- Body of a spring balancer on a robot arm: it encloses the springs and carries their force from one end to the other.
- Datum: the joint with the end plate, which enters the tube with a spigot, 4 mm long and turned to suit the bore. This joint is permanent.
- At the other end, a ring that guides the piston rod has its inner face at 647 mm. It must come out so that springs can be changed. They still push on it with about 7.7 kN when the piston lies against the end plate.
- Springs of 176 mm outside diameter may be 1.5 mm oversize, and swell by 3 mm when squeezed.
- A piston with guide tape slides along the bore.
- Tension is up to 13.7 kN, pulsing with each cycle.
- Room: 240 mm across.
- Yearly need: 400.

The springs set the bore: 176 + 1.5 + 3 = 180.5 mm, so 182 mm leaves a little air. Precision tube of 192 × 5 mm in S355 comes with a bore good enough for the guide tape, and only its ends need turning.

At the plate end, the wall is bevelled for a 60° butt weld with a 1 mm root face. The plate's spigot backs the weld, which goes right through because the load pulses.

The open end, at 666 mm, has an M186 × 2 internal thread for the guide ring. Its crests stay wider than 182 mm, so springs and piston pass through. The ring is screwed in and out only in a press, which holds the springs back and lets them out slowly until they are slack. Behind the relief groove, at 641 mm, a square edge would shave the guide tape as the piston goes in. So the bore begins there with a lead-in, which narrows from 185 to 182 mm at 20° to the axis, over 4.1 mm. Its mouth is wider than the thread's crests, which stand at 183.8 mm, so tape that has passed them doesn't catch on it. The weakest section is the thread's relief groove, where 2.7 mm of wall is left: 13.7 kN / 1,606 mm² = 8.5 MPa.

The part in CadQuery (millimetres):

```python
"""Balancer tube, along Z. The joint with the end plate lies at z = 84, the open end at z = 750."""

import math
import cadquery as cq


def weld_bevel(d, wall, z, way):
    """(radius, z) corners of one flank of a butt weld's 60 degree V, with a root face of 1, on a tube whose metal lies that way from z."""
    return [(d / 2 - wall + 1, z), (d / 2, z + way * (wall - 1) * math.tan(math.radians(30)))][::way]


CAN_D, CAN_WALL, CAN_FROM, CAN_TO, CAN_THREAD = 192, 5, 84, 750, 186  # the bore leaves the outer springs room to swell as they are squeezed
GLAND_FROM = 731
CAN_BORE = CAN_D - 2 * CAN_WALL
TAPE_MOUTH = 185  # the bore's lead-in for the piston's guide tape, wider than the thread's crests
TAPE_LEAD = (TAPE_MOUTH - CAN_BORE) / 2 / math.tan(math.radians(20))
RELIEF_D = CAN_THREAD + 0.6

outside = [*weld_bevel(CAN_D, CAN_WALL, CAN_FROM, 1), (CAN_D / 2, CAN_TO)]
inside = [
    (CAN_BORE / 2, CAN_FROM),
    (CAN_BORE / 2, GLAND_FROM - 6 - TAPE_LEAD),
    (TAPE_MOUTH / 2, GLAND_FROM - 6),
    (RELIEF_D / 2, GLAND_FROM - 6),
    (RELIEF_D / 2, GLAND_FROM - 2),
    (CAN_THREAD / 2, GLAND_FROM - 2),
    (CAN_THREAD / 2, CAN_TO),
]

result = (
    cq.Workplane("XZ")
    .polyline(outside + inside[::-1])
    .close()
    .revolve(360, (0, 0, 0), (0, 1, 0))
)
```
